- Retains parts on the ends of a robot's linkage pins, each under one M10 socket screw with a 16 mm head, 10 mm high.
- One type must serve three seats:
  - a rod-end ball: 20 mm bore, flat face 24 mm across;
  - a cast boss: 20 mm bore, 58 mm across;
  - a bearing inner ring: 30 mm bore, face 44 mm across.
- Each pin ends short of its seat, so the washer bridges the bore.
- At the bearing, a cover leaves 15 mm from ring face to cover for washer and screw head together, inside a 48 mm bore.
- Clamping force: 6 kN.
- Indoor air, some grease.
- 1,800 a year.

The bearing ring is the hard case, with a 30 mm hole to bridge. A 36 mm disc overlaps it by 3 mm all round and also covers the two smaller seats, so one part does all three.

Thickness is squeezed from both sides. The screw head takes 10 of the 15 mm, so a 4 mm washer leaves 1 mm to the cover. Bending across the diameter is 6,000/π × (16.5 − 6.75) = 18.6 N·m. The section is 25 mm wide and 4 mm thick, which gives about 280 MPa. C45 stands that; a soft steel would dish. The screw must therefore be tightened to the stated force, not to its own full preload.

A flat disc with one 11 mm hole is quickest from the laser. It is tumbled, then zinc plated against rust.

The part in build123d (millimetres):

```python
"""End washer."""

from build123d import *

CLEAR = {3: 3.4, 4: 4.5, 5: 5.5, 6: 6.6, 8: 9, 10: 11, 14: 15.5, 16: 18}
WASHER_D, WASHER_T = 36, 4


def disc(r, at=(0, 0)):
    return Face(Wire.make_circle(r)).moved(Pos(*at))


def plate(face, thickness, *sets, cut_outs=()):
    with BuildPart() as part:
        with BuildSketch():
            add(face)
            for cut_out in cut_outs:
                add(cut_out, mode=Mode.SUBTRACT)
            for d, points in sets:
                with Locations(points):
                    Circle(d / 2, mode=Mode.SUBTRACT)
        extrude(amount=thickness)
    return part.part


result = plate(disc(WASHER_D / 2), WASHER_T, (CLEAR[10], [(0, 0)]))
```
